A hand crank on the front of a switchgear house drives a chain inside it through this shaft, which turns 120° under at most 300 N on a grip at 385 mm radius; 40 are needed a year. Distances run inward from the wall's outer face: the crank's hub is pinned at -38.5 mm, a bush carries the shaft from -17 to 13 mm, a locking disc's hub is pinned at 25.6 mm, a loose yoke that turns separately ends at 227.3 mm and must be kept from sliding further in, the hub of a sprocket of 50.7 mm pitch radius is pinned at 296.7 mm with its chain at 281 mm, and a ball bearing's ring sits from 415 to 453 mm. All bores take a 30 mm shaft, the pins are 10 mm spring pins, each hub's pin hole is drilled to suit its own angle, and the air is damp.

Everything on this shaft is bored for 30 mm and is threaded on from an end, so the shaft is one plain diameter, 29.94 mm. It is turned, ground without centres, and zinc plated against the damp.

The hand's torque is 300 × 0.385 = 116 N m, and pulls the chain with 116 / 0.0507 = 2.3 kN. Between the bearings this bends the shaft with about 200 N m at the sprocket's pin hole. With the hole in its worst direction 1140 mm³ are left to resist, which gives 175 MPa, half the yield of S355.

Four 10 mm cross holes take the pins. Three drive the hubs. The fourth, at 232.5 mm, has no hub: its pin stands out on both sides and stops the yoke with 0.25 mm of play. All four holes are parallel and can be drilled in one clamping, as the angles lie in the hubs.

The shaft is 507 mm long. It ends flush with the crank's hub and 4 mm beyond the ball bearing's ring, so the ring is fully seated.

The part in OpenSCAD (millimetres):

```openscad
// Crank shaft, standing on its inner end: z = 0 lies 456.8 mm in from the wall's outer face, and z runs outward.

$fn = 96;

STRIP = 4.76;
PLATE = 6.35;
HEAVY = 9.53;
PLAY = 0.5;  // end play of what turns on a shaft
SHAFT_D = 30;
DRIVE_Y = 400;
SIDE_T = 12.7;
BEARING_T = 10;
HUB_L = 24;
CROSS_PIN = 10;
SHAFT_PLAY = 0.06;
SHAFT_HUB_Y = DRIVE_Y - BEARING_T - PLAY;  // rear faces of what sits on the other shaft, at the chain's far end, from its bearing's plate toward the wall
CRANK_Y = SHAFT_HUB_Y - HUB_L - HEAVY - PLAY;
DRIVER_Y = CRANK_Y - HUB_L - 2 * PLATE - PLAY;
SPROCKET_Y = DRIVER_Y - HEAVY - HUB_L;
TOOTH_T = 7.2;
BUSH_FLANGE = 4;
BUSH_L = 30;
ANCHOR_BUSH_L = 20;
ANCHOR_Y = SPROCKET_Y - TOOTH_T - PLAY - (ANCHOR_BUSH_L - BUSH_FLANGE - HEAVY);
COLLAR_Y = ANCHOR_Y - HEAVY - BUSH_FLANGE - 2 * PLAY;
HEEL_Y = COLLAR_Y - HUB_L - HEAVY;
UCFL_B = 38.1;  // inner ring's length
OPERATOR = [190, 226, 12.7];
LEVER_Y = -OPERATOR[2] - BUSH_FLANGE - PLAY / 2;
LEVER_COLLAR_Y = BUSH_L - OPERATOR[2] - BUSH_FLANGE + PLAY / 2 + HUB_L;
DISC_T = PLATE;
DISC_Y = LEVER_COLLAR_Y + DISC_T;
YOKE_Y = [DISC_Y + PLAY, HEEL_Y + STRIP];
YOKE_PIN_Y = YOKE_Y[1] + (PLAY + CROSS_PIN) / 2;
LEVER_SHAFT_Y = [LEVER_Y - HEAVY - HUB_L, DRIVE_Y + SIDE_T + UCFL_B + 6];

span = LEVER_SHAFT_Y;
pins = [
    YOKE_PIN_Y,
    SPROCKET_Y + HUB_L / 2,
    LEVER_COLLAR_Y - HUB_L / 2,
    LEVER_Y - HEAVY - HUB_L / 2
];
CHAMFER = 1;
eps = 1;

// Round bar standing on z = 0, chamfered at both ends.
module bar(d, length, c) {
    r = d / 2;
    rotate_extrude()
        polygon([
            [0, 0], [r - c, 0], [r, c],
            [r, length - c], [r - c, length], [0, length]
        ]);
}

module shaft() {
    difference() {
        bar(SHAFT_D - SHAFT_PLAY, span[1] - span[0], CHAMFER);
        for (y = pins)
            translate([0, 0, span[1] - y])
                rotate([0, 90, 0])
                    cylinder(d = CROSS_PIN, h = SHAFT_D + 2 * eps, center = true);
    }
}

shaft();
```
